- Closes a brake adjuster's gear housing and keeps its control disc in.
- Datum: camshaft axis at the cover's underside; y towards the lever's eye.
- Housing face, with a gasket: arcs of R45 at the datum, R12.5 at (-34, 62) and R14 at (-33.5, -11.5), joined by tangents.
- M4 countersunk screws, heads 7.5 mm: (-34, 70), (-43, 27), (-9.5, 54.3), (-18.1, -34.9), (34.9, -18.1), (18.1, 34.9).
- The disc's 52.5 mm collar turns in the middle.
- O-ring, 58 x 2, on the top face round the collar.
- A control arm sweeps over it, 2.8 mm above the datum.
- Openings below: 64 mm bore; rack pocket, whose outer edge is x -44.35 from y -17 to 22.
- Salt water, stones.
- 100,000 a year.

A flat lid in this number is a press part: 2 mm S355 sheet, pierced, blanked, beaded and countersunk, then zinc plated. The outline follows the housing's face.

The sheet is just thick enough for the screws. Their countersinks take 1.5 mm and leave 0.5 mm of straight hole. The middle hole is 52.8 mm, 0.15 mm clear of the collar all round, and the sheet near it stays flat for the O-ring.

Beads 4 mm wide stiffen the rim between screws. They are only 0.6 mm high, because the arm passes 0.8 mm above the sheet. The two curved ones leave 4 mm of flat rim outside them to clamp the gasket. The long leg of the corner bead lies over the rack pocket, so the narrow strip beside the pocket, about 3 mm, is clamped over its full width.

A shallow index tick is pressed into the top.

CAD program (CadQuery, mm):

```python
"""Cover."""

from math import acos, atan2, cos, degrees, dist, radians, sin, tan
import cadquery as cq

HUB_R = 45
LOBES = [((0, 0), HUB_R), ((-34, 62), 12.5), ((-33.5, -11.5), 14)]  # cover outline: hub, peak, corner
SCREW_R, TAIL = 39.3, 242.5  # screw circle; direction of the control arm
RACK_X = -37.9
RACK_GAP = 0.15
RETURN_D = 6
COVER_T = 2
COLLAR_D = 52.5
BEAD_W, BEAD_H, BEAD_R, TICK_ANGLE = 4, 0.6, 39, 160.5


def polar(r, angle, centre=(0, 0)):
    return centre[0] + r * cos(radians(angle)), centre[1] + r * sin(radians(angle))


SCREWS = [(-34, 70), (-43, 27), (-9.5, 54.3), *(polar(SCREW_R, TAIL + 90 * k) for k in range(3))]


def teardrop():
    """The cover's outline: three lobes and their tangents."""
    pairs = list(zip(LOBES, LOBES[1:] + LOBES[:1]))
    normals = [degrees(atan2(b[1] - a[1], b[0] - a[0]) - acos((r - s) / dist(a, b))) for (a, r), (b, s) in pairs]
    outline = cq.Workplane("XY").moveTo(*polar(HUB_R, normals[-1]))
    for k, ((a, r), (b, s)) in enumerate(pairs):
        sweep = (normals[k] - normals[k - 1]) % 360
        outline = outline.threePointArc(polar(r, normals[k - 1] + sweep / 2, a), polar(r, normals[k], a))
        outline = outline.lineTo(*polar(s, normals[k], b))
    return outline.close()


RETURN_X = RACK_X - RETURN_D / 2 - 2 * RACK_GAP
LUG_X = RETURN_X - RETURN_D / 2
TROUGH_X = LUG_X - RACK_GAP
BEAD_X = TROUGH_X + BEAD_W / 2  # the corner bead is set in 2 mm, over the trough, so that the whole rim beside it clamps the gasket

FOOT = BEAD_W / 2
CREST = FOOT - BEAD_H * tan(radians(60))
BEAD = [(-FOOT, 0), (FOOT, 0), (CREST, BEAD_H), (-CREST, BEAD_H)]  # cross-section
HALF_BEAD = [(0, 0), (FOOT, 0), (CREST, BEAD_H), (0, BEAD_H)]


def turned(profile, radius, centre, start, sweep):
    """A profile turned about a vertical axis, counterclockwise from the start angle."""
    return (
        cq.Workplane("XZ")
        .polyline([(radius + x, z) for x, z in profile])
        .close()
        .revolve(sweep, (0, 0, 0), (0, 1, 0))
        .rotate((0, 0, 0), (0, 0, 1), start)
        .translate((*centre, 0))
    )


def beads(height):
    """The corner bead and the two hub beads, standing on that height."""
    bend_x, bend_y = BEAD_X + 8, -18 + 8
    form = (
        cq.Workplane("XZ", origin=(BEAD_X, 18, 0))
        .polyline(BEAD)
        .close()
        .extrude(18 - bend_y)
        .union(turned(BEAD, 8, (bend_x, bend_y), 180, 90))
        .union(cq.Workplane("YZ", origin=(bend_x, -18, 0)).polyline(BEAD).close().extrude(-33.5 - bend_x))
        .union(turned(HALF_BEAD, 0, (BEAD_X, 18), 0, 180))
        .union(turned(HALF_BEAD, 0, (-33.5, -18), -90, 180))
    )
    for a in (0, 90):
        start, end = TAIL + a + 12, TAIL + a + 78
        form = form.union(
            turned(BEAD, BEAD_R, (0, 0), start, end - start)
            .union(turned(HALF_BEAD, 0, polar(BEAD_R, start), start + 180, 180))
            .union(turned(HALF_BEAD, 0, polar(BEAD_R, end), end, 180))
        )
    return form.translate((0, 0, height))


def tick(start, end, angle, height):
    return (
        cq.Workplane("XY")
        .box(end - start, 0.6, 0.4)
        .translate(((start + end) / 2, 0, height))
        .rotate((0, 0, 0), (0, 0, 1), angle)
    )


COVER_HOLE = COLLAR_D + 0.3
SCREW_HOLE = 4.5
SCREW_HEAD = 7.5
COVER_TICK = (36.5, 42)

cover = (
    teardrop()
    .extrude(COVER_T)
    .faces(">Z")
    .workplane(origin=(0, 0, COVER_T))
    .hole(COVER_HOLE)
    .pushPoints(SCREWS)
    .cskHole(SCREW_HOLE, SCREW_HEAD, 90)
    .union(beads(COVER_T))
    .cut(beads(0))
    .cut(tick(*COVER_TICK, TICK_ANGLE, COVER_T))
)

result = cover
```
